An air cylinder swings the arm of a sprue picker through a slotted crank. This part joins the cylinder's rod end to the crank, and its place along the slot sets the swing angle.

Measured from the crank's front face:
- The crank is 12 mm thick with a slot 10.2 mm wide. Behind it go a 2 mm washer and an M10 locknut, less than 12 mm high overall.
- The rod end's eye is 16 mm wide with a bore of 12.02 mm, centred 24 mm ahead of the face. It must turn freely and come off for service.
- A DIN 6799 clip for a 9 mm groove, 1.1 mm thick, is to hand.
- The cylinder pushes with up to 880 N across the part.
- The setter loosens and moves it with ordinary spanners.
- 400 a year.

The setter must hold the pin while turning the nut, so it is turned from hexagon bar. The 19.05 mm flats stay on as the collar and no milling is needed. C45 with zinc plating suits the load.

The collar is 15.9 mm long and brings the eye to 24 mm with 0.1 mm of play. The journal is 11.96 mm in diameter and 16.2 mm long up to the clip groove, so the clip holds the eye without pinching it.

At the collar, the journal bends under 880 N × 8.1 mm = 7.1 N m, which is 42 MPa. At the crank face the moment is 880 × 24 = 21 N m. The collar has to take that by its seat on the crank. The 7.8 mm undercut alone would see about 450 MPa, so the nut must be kept tight.

The M10 stud is 28 mm long. Crank, washer and locknut take less than 26 mm of it, so the nut's locking ring is fully engaged.

The part in build123d (millimetres):

```python
"""Crank pin."""

import math
from build123d import *

X, Y, Z = Vector(1, 0, 0), Vector(0, 1, 0), Vector(0, 0, 1)
CRANK_X = (104, 116)
SWING_CYL_X, PIN_D = 80, 12


def outline(*corners):
    """A sketch through corners (u, v) or (u, v, radius)."""
    points, runs = [Vector(c[0], c[1]) for c in corners], []
    for k, corner in enumerate(corners):
        p = points[k]
        if len(corner) < 3 or not corner[2]:
            runs.append([p])
            continue
        a, b = (points[k - 1] - p).normalized(), (points[(k + 1) % len(points)] - p).normalized()
        half = math.acos(a.dot(b)) / 2
        back = corner[2] / math.tan(half)
        runs.append([p + a * back, p + (a + b).normalized() * corner[2] * (1 / math.sin(half) - 1), p + b * back])
    edges = []
    for run, following in zip(runs, runs[1:] + runs[:1]):
        if len(run) == 3:
            edges.append(Edge.make_three_point_arc(*run))
        if (following[0] - run[-1]).length > 1e-6:
            edges.append(Edge.make_line(run[-1], following[0]))
    return Face(Wire(edges))


def hexagon(flats):
    return outline(*[polar(flats / math.sqrt(3), a) for a in range(0, 360, 60)])


def polar(r, angle, centre=(0, 0)):
    return centre[0] + r * math.cos(math.radians(angle)), centre[1] + r * math.sin(math.radians(angle))


def on(axis, level, sketch):
    """A sketch laid across an axis: its (u, v) are (y, z) across X, (x, z) across Y and (x, y) across Z."""
    plane = Plane.YZ.offset(level) if axis == X else Plane.XZ.offset(-level) if axis == Y else Plane.XY.offset(level)
    return sketch.moved(plane.location)


def pad(axis, start, end, sketch, mode=Mode.ADD):
    return extrude(on(axis, start, sketch), abs(end - start), dir=axis * math.copysign(1, end - start), mode=mode)


def spun(profile, at=(0, 0, 0), way=Z):
    """The solid of a closed profile of (diameter, distance) about an axis."""
    face = on(Y, 0, outline(*[(c[0] / 2, *c[1:]) for c in profile]))
    return Solid.revolve(face, 360, Axis.Z).moved(Plane(at, z_dir=way).location)


def turned(*profile, at=(0, 0, 0), way=Z, mode=Mode.ADD):
    """A solid round feature through (diameter, distance) points."""
    ends = [(0, c[1]) for c in (profile[-1], profile[0]) if c[0]]
    add(spun([*profile, *ends], at, way), mode=mode)


PIN_FLATS = 19.05
CRANK_PIN = (CRANK_X[0] - SWING_CYL_X - 8.1, 28)


def pin_profile(collar, thread):
    """M10 stud, hexagon collar, journal and a groove for a DIN 6799 clip; z = 0 is the collar's seat."""
    d, clip = PIN_D - 0.04, collar + 16.2
    return [(8, -thread), (10, 1 - thread), (10, -3.15), (7.8, -3.15), (7.8, 0), (23, 0), (23, collar), (d, collar), (d, clip), (9, clip), (9, clip + 1.3), (d, clip + 1.3), (d, clip + 3.5), (d - 1, clip + 4)]


def cylinder_pin(collar, thread):
    with BuildPart() as part:
        turned(*pin_profile(collar, thread))
        pad(Z, -50, 50, hexagon(PIN_FLATS), Mode.INTERSECT)
    return part.part


result = cylinder_pin(*CRANK_PIN)
```
